- The sliding bearing between a robot carriage and its rail, replaced when worn.
- Rail: hard-anodised aluminium round, 19.9 mm. Seen along the rail, with 0° pointing outboard and 90° up, its neck leaves between 203° and 250°.
- Housing: 23 mm bore, 45 mm long, open from 190° to 260°, with a 4 mm hole at 90°, mid-length.
- Load up to 300 N in any direction; speed up to 1 m/s.
- Runs without grease in carton dust, 5 to 40 °C.
- Must not creep along the housing or turn in it.
- 2,400 a year.

Running dry in dust calls for a polymer that slides on anodised aluminium, and 2,400 a year pays for a mould. The liner is acetal, a filled bearing grade, with a 1.5 mm wall.

At 300 N the pressure is 300 / (20 × 45) = 0.33 MPa on the closed side. Toward the gap only 20 × (1 - sin 42°) = 6.6 mm of the width bears, and the pressure is 300 / (6.6 × 45) = 1.0 MPa. Acetal is strong enough for that, but heat and wear go by pressure times speed. At 1 m/s that makes 0.33 MPa·m/s on the closed side and 1.0 toward the gap, and filled acetal stands only about 0.1 to 0.3 dry in steady running. So the liner can't take full load at full speed for long, only in short peaks. Before the mould is ordered, the carriage's mean load and speed must be checked against the grade's limit; if they exceed it, the liner needs a bearing polymer with a higher one. The sleeve leaves 84° open for the neck and wraps the other 276°, so it holds the rail in every direction.

Seven grooves collect dust and let it out at the ends. They are 0.25 mm deep at the middle and deeper toward the ends.

A core drawn from each end needs 0.55° of draft, which would leave only the waist bearing. So the bore is moulded small and reamed parallel to 20 mm, and the liner bears along its whole length. A 3.8 mm peg, 0.7 high, snaps into the housing's hole. Friction of about 90 N shears it at 8 MPa.

CAD program (FreeCAD, mm):

```python
"""Rail liner."""

import math
import FreeCAD as App
import Part
from FreeCAD import Vector

ROUND_D = 20
HOUSING_L = 45
HOUSING_BORE = 23
LINER_DRAFT, LINER_STOCK, GROOVE_DEEP = 0.55, 0.05, 0.25  # liners are moulded small, and reamed parallel to H7 in a holder
LINER_GAP = (188, 272)  # where the rail's neck passes, degrees from outward
LINER_GROOVES, LINER_GROOVE_W = 7, 2
PEG_D = 3.8
PEG_H = 0.7
O = Vector(0, 0, 0)
Y = Vector(0, 1, 0)
Z = Vector(0, 0, 1)


def liner_core(bore, length, gap, grooves, groove_w):
    """The mould's core for one half of a liner, from its waist on z = 0: it forms the dirt grooves, and leaves the lands stock to ream."""
    flare = length / 2 * math.tan(math.radians(LINER_DRAFT))
    r = bore / 2 - LINER_STOCK - flare
    step = (360 - gap[1] + gap[0]) / (grooves + 1)
    half, floor = math.degrees(groove_w / 2 / r), bore / 2 + GROOVE_DEEP
    angles = [gap[1] + step * (k + 1) for k in range(grooves)]
    sections = []
    for z, grow in ((0, 0), (length / 2, flare)):
        wide = math.degrees(grow / r)

        def at(radius, angle):
            t = math.radians(angle)
            return Vector((radius + grow) * math.cos(t), (radius + grow) * math.sin(t), z)

        edges = []
        for a, b in zip(angles, angles[1:] + [angles[0] + 360]):
            points = [at(r, a - half - wide), at(floor, a - half / 2 - wide), at(floor, a + half / 2 + wide), at(r, a + half + wide)]
            edges += [Part.LineSegment(p, q).toShape() for p, q in zip(points, points[1:])]
            edges.append(Part.Arc(points[-1], at(r, (a + b) / 2), at(r, b - half - wide)).toShape())
        sections.append(Part.Wire(edges))
    return Part.makeLoft(sections, True, True)


def rail_liner_blank():
    """The outside of a rail liner. Its axis is z, and the peg points along y."""
    sweep = 360 - LINER_GAP[1] + LINER_GAP[0]
    liner = Part.makeCylinder(HOUSING_BORE / 2, HOUSING_L, Vector(0, 0, -HOUSING_L / 2), Z, sweep)
    liner.rotate(O, Z, LINER_GAP[1])
    peg = Part.makeCone(PEG_D / 2, PEG_D / 2 - 0.15, PEG_H + 0.5, Vector(0, HOUSING_BORE / 2 - 0.5, 0), Y)
    return liner.fuse(peg)


def rail_liner_core():
    return liner_core(ROUND_D, HOUSING_L, LINER_GAP, LINER_GROOVES, LINER_GROOVE_W)


core = rail_liner_core()
liner = rail_liner_blank().cut([core, core.mirror(O, Z)])
bore = Part.makeCylinder(ROUND_D / 2, HOUSING_L, Vector(0, 0, -HOUSING_L / 2))
bore.rotate(O, Z, LINER_GAP[0] + 10)

result = liner.cut(bore)
Part.show(result)
```
